When a chopper's zigzag blade rises, food rises with it. This plate wipes it off.

Heights are from the ledge in the cup on which the plate lies loose; x and y are from the axis.

- Ledge: radius 37.4 to 38.6 mm, with the cup's wall round it. The bell's rim (radius 37.5 to 39.6 mm) is at 11 mm and keeps the plate down.
- Blade: 0.4 mm strip, always through the plate. Its line runs from (-13, -25) through folds with tips at x = 24, -31, 33, -31, 24 and y = -18, -9, 0, 9, 18 to (-19, 25.5). Folds are 5.6 mm wide with 2.6 mm bends.
- The blade turns 24 degrees a stroke and must take the plate round.
- At full stroke a 70 mm disc comes down to 10.2 mm, and the blade's 3.2 mm wide root to 4.2 mm.
- Clinging food pulls with about 15 N.
- Lifts out for washing; food contact.
- 200,000 a year.

The slot cuts this plate into long fingers, and their stiffness decides the shape. The base is 2 mm thick, and a rib 1.5 mm wide and 7 mm high runs along each finger. The ribs' tops are at 9 mm, 1.2 mm below the disc at full stroke.

The slot is 2.4 mm wide underneath, 1 mm clear of the blade on each side, which also leaves sound steel in the mould. It flares to 3.6 mm on top to lead the blade in after washing. The blade's unequal ends stop the plate going on upside down.

A rim 76.8 mm across and 10.4 mm high keeps the plate centred, with 0.6 mm of lift under the bell, so it can turn freely.

It is moulded in polypropylene, in a straight pull. The gate is underneath, 31 mm from the axis and so clear of the cup's ledge, in a dimple that takes its stub. A low pad above the dimple keeps the thickness even.

The model, in CadQuery:

```python
"""Stripper."""

import cadquery as cq
from math import copysign, radians, sqrt, tan

DRAFT = 0.6
DIMPLE_H = 0.8
STRIPPER_D, STRIPPER_H = 76.8, 10.4
STRIPPER_T, STRIPPER_WALL, SLOT_W, FINGER_RIB_W, FINGER_RIB_H = 2, 1.7, 2.4, 1.5, 7
SLOT_MOUTH = 3.6  # leads the blade in from above
GATE_Y, GATE_DIMPLE_D, DIMPLE_TAPER = -31, 7, 60  # the gate's stub lies in a dimple underneath, clear of the cup
FOLD_PITCH = 9
FOLD_W = 5.6
BEND_R = 2.6
FOLD_TIPS, FRONT_END = (24, -31, 33, -31, 24), (-19, 25.5)
BACK_END = (-13, -25)  # shorter, so that the stripper won't go on upside down


def lean(height, angle=DRAFT):
    return height * tan(radians(angle))


def blade_path():
    """The blade's middle line; each fold has a short flat at its tip"""
    folds = [(tip, row * FOLD_PITCH + side * FOLD_W / 2) for row, tip in enumerate(FOLD_TIPS, -2) for side in (-1, 1)]
    return cq.Wire.makePolygon([cq.Vector(*p) for p in (BACK_END, *folds, FRONT_END)]).fillet(BEND_R)


def blade_band(width):
    """A band of even width along the blade, with round ends."""
    return blade_path().offset2D(width / 2)[0]


r = STRIPPER_D / 2
bore = r - STRIPPER_WALL
stripper = (
    cq.Workplane("XZ")
    .polyline([(0, 0), (r - lean(STRIPPER_H), 0), (r, STRIPPER_H), (bore, STRIPPER_H),
               (bore - lean(STRIPPER_H), STRIPPER_T), (0, STRIPPER_T)])
    .close()
    .revolve(360, (0, 0, 0), (0, 1, 0))
    .edges("%CIRCLE").edges(">>Z[1]").fillet(0.6)  # around the floor
    .faces("<Z").edges("%CIRCLE").fillet(0.4)
)

# a rib along each finger
for row, tip in enumerate(FOLD_TIPS, -2):
    y = row * FOLD_PITCH
    root, end = -copysign(sqrt(bore**2 - y**2), tip), tip - copysign(2 * FOLD_W, tip)
    rib = (
        cq.Workplane("XY", origin=((root + end) / 2, y, STRIPPER_T))
        .slot2D(abs(end - root) + FINGER_RIB_W, FINGER_RIB_W)
        .extrude(FINGER_RIB_H, taper=1)
    )
    stripper = stripper.union(rib)

# a pad over the dimple keeps the wall even
pad = (
    cq.Workplane("XY", origin=(0, GATE_Y, STRIPPER_T))
    .circle(GATE_DIMPLE_D / 2 + STRIPPER_T / 2)
    .extrude(DIMPLE_H, taper=DIMPLE_TAPER)
)
dimple = (
    cq.Workplane("XY", origin=(0, GATE_Y, 0))
    .circle(GATE_DIMPLE_D / 2)
    .extrude(DIMPLE_H, taper=DIMPLE_TAPER)
)
slot = cq.Solid.makeLoft(
    [blade_band(SLOT_W), blade_band(SLOT_MOUTH).translate(cq.Vector(0, 0, STRIPPER_T))], True
)
stripper = stripper.union(pad).cut(dimple).cut(slot)

result = stripper
```
